One body (10,000 a year) serves two finger valves of a pipette controller, for suction and pressure, on parallel axes 16.5 mm apart and square to its flat rear face. On each axis a stem with 2.97 mm lands slides 5 mm; its rear O-ring (2×1 mm) seals the nose side at rest, centred 10.6 mm (upper) and 5.5 mm (lower) from the face, and ahead of that ring lie the port to the pump at 5.2 mm, the trigger's stop at 11.0 mm, the 5.6 mm spring's seat at 12.5 mm and the vent's O-ring at 16.7 mm. Hoses of 2.5 mm bore run down to the pump and up to the nose, a 27.5×14 mm cover on a gasket joins the two chambers behind, held by two 2×10 mm tapping screws that stand midway between the axes, 4.9 mm to either side of their plane, and reach 5.55 mm into the body, posts in the case leave 35.0×14.8×4.0 mm for a plate, and the hollow triggers (14.6×12 mm, 1.4 mm walls) may land with 70 N on one end.

Barbs, barrels, seats and stops come in one acetal moulding. Cores from front and rear leave 2.6 mm holes, which are then reamed to 3.0 mm: the 2.97 mm lands need a truer bore than two meeting cores give. The cores also form the 25° cones whole, so no parting line crosses a seat.

Each trigger lands on a bar across its barrel, 3.2 mm deep and 2.6 mm wide. With 70 N on one end, 2.6 mm out from the barrel, the bar sees 182 N mm on 4.4 mm³, or 41 MPa, which acetal bears. The barrels are 8 mm across, to go inside the triggers.

A plate of 34.6 x 14.6 x 3.6 mm drops between the case's posts and passes the push on to them.

The hose barbs are 3.0 mm with 3.3 mm crests, to stretch the 2.5 mm hose. The two for the pump lean 33° out of the plane of the valve axes, so that the drill for the upper port clears the lower barrel.

The model, in build123d:

```python
"""Valve body. Two three-way valves: the upper one joins suction to the nose, the lower one pressure.
x (or u) runs forward along the valve axes, y (or v) up, z across. The flat rear face lies at x = -6, the axes at y = 80 and 63.5, z = 0.
MOUTH, PORT_X, SEAT_X and STOP_X count from each valve's TRIGGER_U, 33.1 mm (upper) and 28.0 mm (lower) ahead of that face"""

from math import cos, radians, sin, tan
from build123d import *

FRONT = 2.5
RAKE = 17  # head, heel, triggers and nose lean so much against the grip; they are placed by (u, v)
PLAY = 0.1
RIB_DRAFT = 0.6
BOARD_Z = 7.5
TRIGGER_V, TRAVEL = (80, 63.5), 5
TRIGGER_U = [(FRONT + v * sin(radians(RAKE))) / cos(radians(RAKE)) for v in TRIGGER_V]
TRIGGER_W = 14.6
TRIGGER_END = -6.5
CUP_D = 5.8
CUP_L = 1
BARREL_D, BORE_D, CORED_D, CHAMBER_D, FUNNEL_D, CONE = 8, 3, 2.6, 5.2, 4.6, 25  # a reamed bore between two moulded cones
MOUTH, PORT_X, SEAT_X, STOP_X = -10, -17.3, -21.65, TRIGGER_END - TRAVEL
VALVE_U, VALVE_V, VALVE_T, VALVE_L, VALVE_H = -6, sum(TRIGGER_V) / 2, 3.6, 34.6, BOARD_Z - 0.2  # the gasket face
VALVE_PITCH = TRIGGER_V[0] - TRIGGER_V[1]
COVER_SCREW_Z = 4.9
VALVE_BOSS_L = 6.5
PORT_DIP, PORT_L, PORT_D, OUTLET_U = 33, 9.6, 1.6, 2  # so steep that the drill's chuck clears the lower barrel
BARB_D = 3
CREST_D = 3.3
BARB_BORE = 1.4
ALONG_X, ALONG_Y = Rot(0, 90, 0), Rot(-90, 0, 0)
PORTS = [Pos(u + PORT_X, v) * Rot(90 + PORT_DIP, 0, 0) for u, v in zip(TRIGGER_U, TRIGGER_V)]
OUTLET = Pos(OUTLET_U, TRIGGER_V[0]) * ALONG_Y
UP = (Align.CENTER, Align.CENTER, Align.MIN)


def turned(*points):
    """A solid of revolution about z, from (diameter, z)."""
    with BuildPart() as body:
        with BuildSketch(Plane.XZ):
            Polygon(*[(d / 2, z) for d, z in points], align=None)
        revolve(axis=Axis.Z)
    return body.part


def block(place, length, width, z0, z1, taper=RIB_DRAFT):
    """A rib or wall that narrows from z0 to z1."""
    with BuildPart() as body:
        with BuildSketch(Plane(place).offset(z0)):
            Rectangle(length, width)
        extrude(amount=abs(z1 - z0), dir=(0, 0, z1 - z0), taper=taper)
    return body.part


def post(d, z0, z1):
    """A boss or core pin of diameter d at z1, with draft toward z0."""
    return turned((0, z0), (d + 2 * abs(z1 - z0) * tan(radians(RIB_DRAFT)), z0), (d, z1), (0, z1))


def barb(end):
    """A hose barb along z, from 0 to end."""
    return turned((0, 0), (BARB_D, 0), (BARB_D, end - 2), (CREST_D, end - 1.8), (BARB_D, end - 0.5), (BARB_D - 0.4, end), (0, end))


def barb_bore(end):
    return post(BARB_BORE - 0.3, end, 0)


def valve_bore(u, d):
    """From the vent at the mouth, past the pump's port and the seat, to the chamber that leads to the nose."""
    cone = lambda wide, narrow: (wide - narrow) / 2 / tan(radians(CONE))
    return turned((0, u + MOUTH + CUP_L), (CUP_D + PLAY, u + MOUTH + CUP_L), (CUP_D, u + MOUTH), (FUNNEL_D, u + MOUTH), (d, u + MOUTH - cone(FUNNEL_D, d)),
                  (d, u + SEAT_X + cone(BORE_D, d)), (CHAMBER_D, u + SEAT_X - cone(CHAMBER_D, BORE_D)), (CHAMBER_D + 0.2, VALVE_U), (0, VALVE_U))


drilled = True

with BuildPart() as body:
    add([block(Pos(VALVE_U, VALVE_V), 2 * VALVE_T, VALVE_L, 0, side * VALVE_H) for side in (1, -1)])
    split(bisect_by=Plane.YZ.offset(VALVE_U))
    add([block(Pos(VALVE_U + VALVE_BOSS_L / 2 + 0.5, VALVE_V), VALVE_BOSS_L - 1, 4.2, 0, side * VALVE_H) for side in (1, -1)])  # boss for the cover's screws
    add([block(Pos(VALVE_U + 6, VALVE_V), 8, VALVE_PITCH, 0, side * 0.8) for side in (1, -1)])  # web between the barrels
    for u, v in zip(TRIGGER_U, TRIGGER_V):
        with Locations(Pos(VALVE_U, v) * ALONG_X):
            Cylinder(BARREL_D / 2, u + MOUTH + CUP_L - VALVE_U, align=UP)
        with Locations((u + STOP_X, v)):  # the trigger bottoms on this bar
            Box(3.2, TRIGGER_W, 2.6, align=(Align.MAX, Align.CENTER, Align.CENTER))
        with Locations((u + PORT_X, v)):  # root of the slanted barb
            Box(CREST_D + 0.4, BARREL_D / 2, BARREL_D / 2 * tan(radians(PORT_DIP)), align=(Align.CENTER, Align.MAX, Align.MAX))
    add([barb(PORT_L).moved(place) for place in (*PORTS, OUTLET)])
    add([valve_bore(u, BORE_D if drilled else CORED_D).moved(Pos(0, v) * ALONG_X) for u, v in zip(TRIGGER_U, TRIGGER_V)], mode=Mode.SUBTRACT)
    add(barb_bore(PORT_L).moved(OUTLET), mode=Mode.SUBTRACT)
    if drilled:
        with Locations(*PORTS):
            Cylinder(PORT_D / 2, PORT_L, align=UP, mode=Mode.SUBTRACT)
    with Locations(*[Pos(VALVE_U, VALVE_V, side * COVER_SCREW_Z) * ALONG_X for side in (1, -1)]):
        Cylinder(0.8, VALVE_BOSS_L, align=UP, mode=Mode.SUBTRACT)

result = body.part
```
